This bolt locks the key wheel of a guard-door switch. It slides 3.5 mm, 500,000 times, and its upper end gets coolant. 30,000 a year.

Heights are from the solenoid armature's upper face, door locked:
- Armature: must carry the bolt for good in its 6 mm bore, 7.3 mm deep.
- Zinc guide: 8 mm bore from 0 to 21.5 mm.
- Greased 8 x 1.2 mm O-ring in a 10 mm bore, 22 to 23.5 mm.
- Polymer bush, 8 mm bore, 23.5 to 27.5 mm.
- Wheel: the bolt's end stands in its notch at 31 mm. A pull on the door loads the bolt sideways with 1,170 N at 29.5 mm.

A 3 mm door rod slides through the bolt's whole length. Its 3 x 1 mm O-ring has to sit at the bolt's lower end, where a tube's end face, 7.2 mm below datum, shuts it in.

The side load decides the strength. If the polymer bush gives, the bolt is held by the zinc guide, 8 mm below the load. The shank of 7.95 mm with its 3.2 mm bore has a section modulus of 48 mm³, so it sees 1,170 x 8 / 48 = 195 MPa. Hardened 420 stainless carries that, and resists wear and coolant.

The bolt is round and needs close fits, so it is turned, hardened, and ground on shank and press seat. The shank has 0.05 mm of play in its guide and stands 31 mm above the shoulder. A 0.3 mm chamfer leads it through O-ring and bush.

The tail is 7 mm long and 6.03 mm across, which gives 0.03 mm of press in the armature. A relief of 5.6 mm under the shoulder lets the grinding wheel run out and the shoulder seat flat. The tail's end is bored to 4.7 mm, 1.4 mm deep; there the rod's O-ring is squeezed by 15%.

The part in build123d (millimetres):

```python
"""Bolt. From the shoulder that seats on the armature, with a seat for the rod's O-ring"""

from build123d import *

STROKE = 3
LENGTH = 165
AXLE_H = 15
COLLAR_L = 23.5
WHEEL_R = 10.5
AXLE_Z = LENGTH + AXLE_H
BOLT_D = 8
BOLT_BORE = 3.2
PRESS_D = 6
PRESS_L = 7
PRESS = 0.03
BOLT_PLAY = 0.05
BOLT_RELIEF = 5.6
ROD_SEAL_W = 1.4
ROD_GLAND = 4.7
ARMATURE_TOP = LENGTH - COLLAR_L - STROKE
BOLT_L = AXLE_Z - WHEEL_R - ARMATURE_TOP


def turned(*points):
    """A piece turned about z from its half section (r, z)."""
    with BuildPart() as piece:
        with BuildSketch(Plane.XZ):
            Polygon(*points, align=None)
        revolve(axis=Axis.Z)
    return piece.part


r, tail, bore, seat = (BOLT_D - BOLT_PLAY) / 2, (PRESS_D + PRESS) / 2, BOLT_BORE / 2, ROD_GLAND / 2

result = turned((bore, BOLT_L), (r - 0.3, BOLT_L), (r, BOLT_L - 0.3), (r, 0), (BOLT_RELIEF / 2, 0), (BOLT_RELIEF / 2, -1), (tail, -1), (tail, 0.5 - PRESS_L),
              (tail - 0.15, -PRESS_L), (seat, -PRESS_L), (seat, ROD_SEAL_W - PRESS_L), (bore, ROD_SEAL_W - PRESS_L))
```
